In a 1,000 mm three-jaw power chuck, this sliding jaw links the central wedge plunger to an exchangeable top jaw.

Datum: chuck axis and spindle nose face; mm, at mid-stroke.
- Guideway: 125 wide, heights 125 to 195. Above it, an 85 wide gap.
- Plunger: diameter 220, top at 190, travel ±17.5. Its T-slots lean inward 8 per 35 of height. At height 160 the head's room spans radii 58 to 82; it is 61 wide, the neck 31.
- Jaw travel ±4.
- Pull: 82 kN drawbar/3 × 35/8 = 120 kN, about 90 after friction.
- Top jaw: 85 wide, from radius 160 outward; 60 degree serrations, pitch 3, pitch plane at 236. Its nut is 40 wide, heights 195 to 213, with a 26 neck.
- Fixed cover: radius 155, underside at 230.
- Stay inside radius 500.
- Greased each shift from the rim, through a G1/8 nipple that stands 10.5 off its seat; coolant and chips.
- 60 a year.

The plunger must pull as well as push, so the inner end is a slanted T. Its neck is 30 × 60 mm: 90,000/1,800 = 50 MPa, with 10 mm radii where it joins the foot. With the plunger fully down, 42.5 mm of the T's height still engage, and the flanks carry 90,000/(25 × 42.5) = 85 MPa. The pull then acts 8.75 mm below the neck's middle and bends it: 90,000 × 8.75/18,000 = 44 MPa more, so 94 MPa at its lower edge, which the steel bears easily.

Where the neck meets the T's head, the inner corners have 2 mm radii: with sharp ones, a hardened jaw can crack there under repeated pull. I ask the plunger's designer for 2 mm chamfers on the edges of its slots, which would otherwise foul the radii by almost 0.5 mm. The chamfers narrow the flanks' contact from 29 to 25 mm.

The foot guides the jaw with 0.04 mm on each side. The neck above it is 84.4 mm wide and passes free, so only one pair of side faces needs a close fit.

Inside radius 160 the top is lowered to 229.8 mm and runs under the cover. Closed, the full height still stands 1 mm clear of the cover's edge.

The T-slot for the nut ends at radius 166. Carried through, it would lead chips to the plunger. A drilling from the outer end feeds grease to a groove under the foot. Its nipple sits in a counterbore 20 mm wide and 8 mm deep, and the port's 11 mm of thread start at the counterbore's floor. On the outer face itself the nipple would reach radius 506.5 with the jaw open, 6.5 mm past the limit; in the counterbore it stays within 498.5.

I mill it from 20MnCr5, case-harden it 1 mm deep and grind the ways and wedge: hard faces, tough neck.

CAD program (CadQuery, mm):

```python
"""Master jaw."""

import math
import cadquery as cq

G18 = (9.73, 11)  # a pipe thread to ISO 228: diameter and depth
GALLERY = 7
CROSS_DRILL = 5.5

PLAY = 0.04
OIL_GROOVE = (6, 1)
CHUCK_Z = (32, 230)
PLUNGER_STROKE = 35
JAW_STROKE = 8
WEDGE_R, WEDGE_W, WEDGE_STEM = (58, 82), 60, 30
HEAD_FILLET = 2  # under the T's head; chamfers of 2 on the plunger's slots clear it
MASTER_R, MASTER_FOOT, MASTER_Z, JAW_W, SERRATION_Z, SERRATION = (126, 492), 125, (125, 195), 85, 236, 3
MASTER_NECK = JAW_W - 0.6  # the foot guides the jaw; its neck passes free through the gap above the guideway
SERRATION_ANGLE, SERRATION_CREST, STEM_FILLET = 60, 0.9, 10  # 3 x 60 degrees; the crests stand this far over the pitch line
TOP_JAW_R, TOP_JAW_TOP, JAW_SLOT, T_NUT_Z = (160, 340), 335, (26, 40), (195, 213, 244)  # the nut's neck is the tongue that locates the top jaw
NIPPLE_RECESS = (20, 8)  # diameter and depth; it keeps the nipple inside the chuck's rim with the jaw open
JAW_GREASE = (MASTER_R[1] - NIPPLE_RECESS[1], 0, MASTER_Z[0] + 25), (MASTER_R[1] - 60, 0, MASTER_Z[0] + 25), (MASTER_R[1] - 60, 0, MASTER_Z[0])
JAW_GROOVE = (MASTER_R[0], MASTER_R[1] - 30)  # it leads the grease on to the wedge and the plunger
T_SLOT_R, T_SLOT_CORNER = (TOP_JAW_R[0] + 6, MASTER_R[1] + 30), 20  # the slot is blind toward the wedge


def mid(span):
    return (span[0] + span[1]) / 2


def extent(span):
    return span[1] - span[0]


def block(xs, width, zs):
    """A block over xs and zs, centred across y."""
    return cq.Workplane("XY", origin=(xs[0], 0, zs[0])).box(
        extent(xs), width, extent(zs), centered=(False, True, False)
    )


def slanted(radii, width):
    """A bar of the wedge, which leans with the strokes of jaw and plunger."""
    low, high = MASTER_Z[0] + 5, MASTER_Z[1] - 5
    corners = [(radii[0], low), (radii[1], low), (radii[1], high), (radii[0], high)]
    outline = [(r - (z - mid(MASTER_Z)) * JAW_STROKE / PLUNGER_STROKE, z) for r, z in corners]
    return cq.Workplane("XZ").polyline(outline).close().extrude(width / 2, both=True)


def make_wedge():
    """The slanted T on a master jaw's nose."""
    return slanted(WEDGE_R, WEDGE_W).union(slanted((WEDGE_R[0], MASTER_R[0] + 15), WEDGE_STEM))


def serration_roots(span):
    """The (r, z) roots of the vees within span."""
    depth = SERRATION / 4 / math.tan(math.radians(SERRATION_ANGLE / 2))
    count = int((extent(span) + SERRATION / 2) / SERRATION)
    return [(span[0] + k * SERRATION, SERRATION_Z - depth) for k in range(count)]


def make_vees(span):
    roots = serration_roots(span)
    rise = SERRATION_Z + SERRATION_CREST - roots[0][1]
    half = rise * math.tan(math.radians(SERRATION_ANGLE / 2))
    vees = cq.Sketch().push(roots).polygon([(0, 0), (half, rise), (-half, rise), (0, 0)])
    return cq.Workplane("XZ").placeSketch(vees).extrude(JAW_W, both=True)


jaw = (
    block(MASTER_R, MASTER_FOOT - 2 * PLAY, (MASTER_Z[0] + PLAY, MASTER_Z[1] - PLAY))
    .union(block(MASTER_R, MASTER_NECK, (mid(MASTER_Z), SERRATION_Z + SERRATION_CREST)))
    .cut(block((MASTER_R[0], TOP_JAW_R[0]), JAW_W, (CHUCK_Z[1] - 0.2, TOP_JAW_TOP)))  # this end runs under the cover
    .union(make_wedge())
)
jaw = jaw.edges("|Z").filter(lambda e: abs(e.Center().y) < WEDGE_STEM).fillet(STEM_FILLET)

# The two corners under the T's head, which lean with the wedge
jaw = (
    jaw.edges()
    .filter(lambda e: abs(e.Center().x - WEDGE_R[1]) < 1 and abs(e.Center().y) < WEDGE_STEM / 2 + 1)
    .fillet(HEAD_FILLET)
)

# T-slot for the nuts
neck_slot = (
    cq.Workplane("XY", origin=(mid(T_SLOT_R), 0, T_NUT_Z[0] - 2))
    .slot2D(extent(T_SLOT_R), JAW_SLOT[0])
    .extrude(TOP_JAW_TOP - T_NUT_Z[0])
)
nut_slot = block(T_SLOT_R, JAW_SLOT[1] + 2, (T_NUT_Z[0] - 2, T_NUT_Z[1])).edges("|Z").fillet(T_SLOT_CORNER)
jaw = jaw.cut(neck_slot).cut(nut_slot)

jaw = jaw.cut(make_vees((TOP_JAW_R[0], MASTER_R[1])))

# Oil groove in the underside
groove = (
    cq.Workplane("XY", origin=(mid(JAW_GROOVE), 0, MASTER_Z[0] + PLAY))
    .slot2D(extent(JAW_GROOVE) + OIL_GROOVE[0], OIL_GROOVE[0])
    .extrude(OIL_GROOVE[1])
)
jaw = jaw.cut(groove)

# Grease passages
inlet, corner, outlet = JAW_GREASE
gallery = cq.Workplane("YZ", origin=inlet).circle(GALLERY / 2).extrude(-(inlet[0] - corner[0] + GALLERY))
port = cq.Workplane("YZ", origin=inlet).circle(G18[0] / 2).extrude(-G18[1])
recess = cq.Workplane("YZ", origin=inlet).circle(NIPPLE_RECESS[0] / 2).extrude(NIPPLE_RECESS[1])
cross_drill = cq.Workplane("XY", origin=outlet).circle(CROSS_DRILL / 2).extrude(corner[2] - outlet[2])
jaw = jaw.cut(recess).cut(gallery).cut(port).cut(cross_drill)

result = jaw
```
